A hatch covers the keys and height knob of a garden robot, lies flush with its roof, and opens 102° toward the tail when a finger presses its rear edge with about 10 N. All sizes run from the hinge axis, forward and up. Hinge ears with 3.4 mm bores fill x ±22 to ±26. The roof's opening is 124 to 126 mm wide, narrowing to 115 at its rear, 21.5 mm behind the axis. In front, a stop button ends at 170.5, and at 165.5 in its raised middle, out to x ±24 with a slant to ±36. The roof's crown lies 12.5 mm above the axis at 0, 13.5 at 62, 10.5 at 122 and 6 at 167, and falls about 4 mm toward the sides. A 6 × 3 mm magnet lies under 3 mm of plastic at 151.5, its top 6.5 below the axis. The 36 mm knob at 26.5 reaches 4.5 above. Expect sun, rain and knocks; 30,000 a year.

I want a light lid that survives knocks, so it is moulded in polycarbonate as a 3 mm skin that follows the roof. The front edge steps back in the middle, round the raised button. At the rear it ends 17 mm behind the axis, which gives the finger its lever and leaves 4.5 mm for the edge to dip.

Two lugs, 3.6 mm thick at the pins, hang outside the hinge ears, about 0.4 mm away. Their holes are 3.0 mm for grooved pins, so that only the pins' ridges grip. That is still a local stress in polycarbonate, and needs an ageing test.

A boss at the front holds a second magnet, set 3 mm back from its face. The two magnets then stay 6 mm apart. That matters, because 10 N at 17 mm, less the lid's own weight, leaves only about 0.7 N to part them at 151 mm.

The part in CadQuery (millimetres):

```python
"""Hatch. x: to the right, y: forward, z: up. The hinge axis lies at y = -232.5, z = 232.5."""

import math
import cadquery as cq


def both(half):
    """A symmetric outline from its right half."""
    return [*half, *[(-x, *rest) for x, *rest in reversed(half) if x]]


WALL = 3  # the hatch's skin
PIN_DRAFT = math.tan(math.radians(0.6))  # bosses, ribs and bores
AXLE_Z = 101
MAGNET_D, MAGNET_H = 6, 3
DOWEL_D = 3
STATIONS = (0, 58, 96, 116, 150, 200)
TOP_ROWS = [(-420, 219, 216, 208, 202, 189, 168), (-360, 232, 229, 220, 213, 198, 175), (-300, 240, 236, 229, 221, 203, 176), (-230, 245, 241, 235, 228, 205, 173),
            (-170, 246, 243, 237, 229, 205, 173), (-110, 243, 240, 234, 225, 202, 172), (-55, 237, 234, 228, 217, 197, 170), (0, 226, 223, 217, 206, 188, 163),
            (50, 211, 208, 202, 192, 177, 152), (100, 188, 186, 180, 171, 156, 134), (150, 157, 154, 149, 143, 132, 118), (200, 129, 127, 124, 121, 114, 106)]
ARCH_Y = 2
ARCH_R = 116
ARCH_X = 144
ARCH_BLEND = 14
HATCH = both([(25, -70), (37, -65), (61.2, -65, 1), (61.8, -120, 900), (55.9, -249.5, 19)])
HATCH_PIVOT = (-232.5, 232.5)
HATCH_LUG_X = (26.2, 30.2)
CATCH_Y, CATCH_Z, CATCH_SUNK = -81, 229, 3  # both magnets lie back from the catch, so that 10 N on the hatch's tail part them


def outline(plane, corners):
    """A closed outline on a workplane through corners (x, y, radius), the first of them sharp."""
    wire = plane.moveTo(*corners[0][:2])
    for before, corner, after in zip(corners, corners[1:], corners[2:] + corners[:1]):
        radius = corner[2] if len(corner) > 2 else 0
        tip = cq.Vector(*corner[:2])
        come = (tip - cq.Vector(*before[:2])).normalized()
        go = (cq.Vector(*after[:2]) - tip).normalized()
        run = radius * math.tan(come.getAngle(go) / 2)
        start, end = tip - come * run, tip + go * run
        wire = wire.lineTo(start.x, start.y)
        if radius:
            wire = wire.tangentArcPoint((end.x, end.y), relative=False)
    return wire.close()


def rod(y, *levels):
    """An upright round at x = 0 through levels (height, diameter)."""
    profile = [(0, levels[0][0]), *[(d / 2, z) for z, d in levels], (0, levels[-1][0])]
    return cq.Workplane("XZ", origin=(0, y, 0)).polyline(profile).close().revolve(360, (0, 0, 0), (0, 1, 0))


def boss(y, tip, root, d):
    """A round that has d at its tip and grows toward its root."""
    return rod(y, (tip, d), (root, d + 2 * PIN_DRAFT * abs(root - tip)))


def magnet_pocket(y, mouth):
    """A seat for a magnet."""
    return rod(y, (mouth - 0.2, MAGNET_D + 1), (mouth + 0.3, MAGNET_D + 0.06), (mouth + MAGNET_H + 0.1, MAGNET_D + 0.06))


def faired(knots, values, at):
    """The value at a place on a fair curve through the given ones."""
    k = min(max(sum(knot <= at for knot in knots) - 1, 0), len(knots) - 2)
    rates = [(b - a) / (v - u) for a, b, u, v in zip(values, values[1:], knots, knots[1:])]
    steps = [v - u for u, v in zip(knots, knots[1:])]
    slopes = [rates[0], *((p * h + q * g) / (g + h) for p, q, g, h in zip(rates, rates[1:], steps, steps[1:])), rates[-1]]
    t, h = (at - knots[k]) / steps[k], steps[k]
    return (1 + 2 * t) * (1 - t) ** 2 * values[k] + t * (1 - t) ** 2 * h * slopes[k] + t * t * (3 - 2 * t) * values[k + 1] + t * t * (t - 1) * h * slopes[k + 1]


def top_line(x):
    across = [-s for s in STATIONS[:0:-1]] + list(STATIONS)
    return [faired(across, row[:1:-1] + row[1:], x) for row in TOP_ROWS]


def top_z(x, y):
    """Height of the skin: the fair roof and shoulders, and the wheel arch blended into them."""
    body = faired([row[0] for row in TOP_ROWS], top_line(abs(x)), y)
    radius = ARCH_R - max(ARCH_X - abs(x), 0) ** 2 / 60
    flank = 0.88 * radius  # where the arch runs out along its tangent
    arch = AXLE_Z + (math.sqrt(radius ** 2 - min(abs(y - ARCH_Y), flank) ** 2) - 1.85 * max(abs(y - ARCH_Y) - flank, 0) if radius > 0 else -ARCH_R)
    return max(body, arch) + max(ARCH_BLEND - abs(body - arch), 0) ** 2 / (4 * ARCH_BLEND)


def top(depth=0):
    """All that lies under the skin, less depth: a loft through side profiles."""
    ys = [-420, -380, -340, -300, -260, -220, -185, -155, -130, -112, -98, -85, -70, -50, -26, 0, 26, 50, 68, 82, 93, 103, 113, 125, 140, 160, 180, 200]
    sections = []
    for x in range(-200, 201, 10):
        points = []
        for y in ys:
            slope_x, slope_y = (top_z(x + 3, y) - top_z(x - 3, y)) / 6, (top_z(x, y + 4) - top_z(x, y - 4)) / 8
            step = depth * math.hypot(1, slope_x, slope_y) / (1 + slope_y ** 2)
            points.append(cq.Vector(x, y + step * slope_y, top_z(x, y) - step))
        crown = cq.Edge.makeSpline(points, parameters=ys, scale=False)
        feet = [points[-1], cq.Vector(x, points[-1].y, 80), cq.Vector(x, points[0].y, 80), points[0]]
        sections.append(cq.Wire.assembleEdges([crown, *(cq.Edge.makeLine(a, b) for a, b in zip(feet, feet[1:]))]))
    return cq.Workplane(obj=cq.Solid.makeLoft(sections))


def lug(pivot, x0, x1, root, radius=5):
    """A drafted lug that hangs from root round a pivot along x."""
    y, z = pivot
    side = [(y - radius - 2, root), (y - radius, z - radius, radius - 0.2), (y + radius, z - radius, radius - 0.2), (y + radius + 2, root)]
    tip = z - radius - 1
    inset = PIN_DRAFT * (root - tip)
    front = (
        cq.Workplane("XZ", origin=(0, y, 0))
        .polyline([(x0, root), (x1, root), (x1 - inset, tip), (x0 + inset, tip)])
        .close()
        .extrude(20, both=True)
    )
    return outline(cq.Workplane("YZ", origin=(x0 - 1, 0, 0)), side).extrude(x1 - x0 + 2).intersect(front)


hatch_lug = lug(HATCH_PIVOT, *HATCH_LUG_X, 250, 3.5)
room = (
    top(WALL)
    .cut(boss(CATCH_Y, CATCH_Z, 250, 9.5))
    .cut(hatch_lug)
    .cut(hatch_lug.mirror("YZ"))
)
pins = cq.Workplane("YZ", origin=(0, *HATCH_PIVOT)).circle(DOWEL_D / 2).extrude(35, both=True)
hatch = (
    outline(cq.Workplane("XY", origin=(0, 0, 210)), HATCH)
    .extrude(50)
    .intersect(top())
    .cut(room)
    .cut(rod(CATCH_Y, (CATCH_Z - 1, MAGNET_D + 1), (CATCH_Z + CATCH_SUNK, MAGNET_D + 1)))
    .cut(magnet_pocket(CATCH_Y, CATCH_Z + CATCH_SUNK))
    .cut(pins)  # to ISO 8746: only the pins' ridges grip the PC
)

result = hatch
```
